This shaft carries the two cranks that walk a toy dog's forelegs. It turns at 139 rpm with up to 35 mN m. Positions are from the toy's middle, plus to the left.

- Bearings: plain bores of 3.2 in plastic, at 9.1 to 10.9 and at -7.1 to -10.9.
- A clutch dog is pressed on at 3.7 to 8.7 and must not turn on the shaft.
- A gear with a bore of 3.15 runs free from 3.6 to -1.
- A spring, 3.7 inside and 4.6 outside, pushes that gear left with up to 4.1 N, and needs a seat on the shaft at -5.8.
- The cranks are alike, start at ±11.1 and may take the shaft to ±17.2. They must sit exactly half a turn apart, and must not go on wrongly.
- A child who forces a paw can press on a crank with 240 N, at 21.7; the shell stops the crank after 0.4 mm.
- 300,000 a year; greased, indoors.

The bores ask for a 3 mm shaft, and the child's push settles the material. Where a flat begins, C45 wire yields at about 550 × 2.0 / 10 = 110 N, and plastic at a tenth of that. So at 240 N the shaft may keep a slight bend, which is to be tested.

The shaft is 34.4 long, up to the room in both cranks. A collar 5.2 across and 1 thick is the spring's seat. Turning it from thicker bar would waste most of the steel; at this volume the shaft is cut from wire and the collar headed up in one blow.

Each end has a flat, 5.5 long and 1 mm from the axis. The two lie on opposite sides, so two equal cranks with D bores come out half a turn apart and fit one way only. The ends are chamfered by 0.3 to lead the pressed parts on.

The dog's seat is knurled, to key it against turning. The collar bars the other way, so the gear goes on over this knurl. A common knurl raises a 3 mm shaft to about 3.2 and would stop the gear, whose bore is 3.15. So this one is rolled shallower, to at most 3.1 across with its plating: the gear passes with 0.05 to spare, and the ridges still stand 0.05 above the shaft to bite into the dog. They are straight, as the dog is pressed on along them, and 4 long, from 4.2 to 8.2, which keeps them out of the running gear's bore. A thin nickel plating keeps off rust.

CAD program (CadQuery, mm):

```python
"""Crankshaft. Z runs to the left. Knurled under the clutch dog"""

import math

import cadquery as cq

SHAFT_D = 3
SHAFT_L = 34.4
FLAT, FLAT_L = 1, 5.5  # a flat at each end of the shaft, on opposite sides, sets the cranks half a turn apart: its distance from the axis, its length
COLLAR_Y, COLLAR_D, COLLAR_T = -5.8, 5.2, 1  # the spring's seat on the shaft
KNURL_Y, KNURL_L, KNURL_D = 6.2, 4, 3.1  # the clutch dog's key: its middle, length and greatest diameter, plated; the gear's bore of 3.15 passes over it
KNURL_RIDGES, KNURL_CUT = 19, 0.23  # straight ridges, 0.5 apart; side of the square that cuts each furrow between them

shaft = cq.Workplane("XY").cylinder(SHAFT_L, SHAFT_D / 2).edges("%CIRCLE").chamfer(0.3)
collar = (
    cq.Workplane("XY", origin=(0, 0, COLLAR_Y))
    .circle(COLLAR_D / 2)
    .extrude(-COLLAR_T)
    .edges("%CIRCLE")
    .fillet(0.2)
)
flats = (
    cq.Workplane("XY")
    .pushPoints([(way * (FLAT + SHAFT_D / 2), 0, way * SHAFT_L / 2) for way in (1, -1)])
    .box(SHAFT_D, SHAFT_D, 2 * FLAT_L)
)
knurl = cq.Workplane("XY", origin=(0, 0, KNURL_Y)).cylinder(KNURL_L, KNURL_D / 2)
furrows = (  # the furrows run out just past the ridges
    cq.Workplane("XY", origin=(0, 0, KNURL_Y - KNURL_L / 2 - 0.1))
    .polarArray(KNURL_D / 2, 0, 360, KNURL_RIDGES)
    .polygon(4, KNURL_CUT * math.sqrt(2))
    .extrude(KNURL_L + 0.2)
)

result = shaft.union(collar).cut(flats).union(knurl).cut(furrows)
```
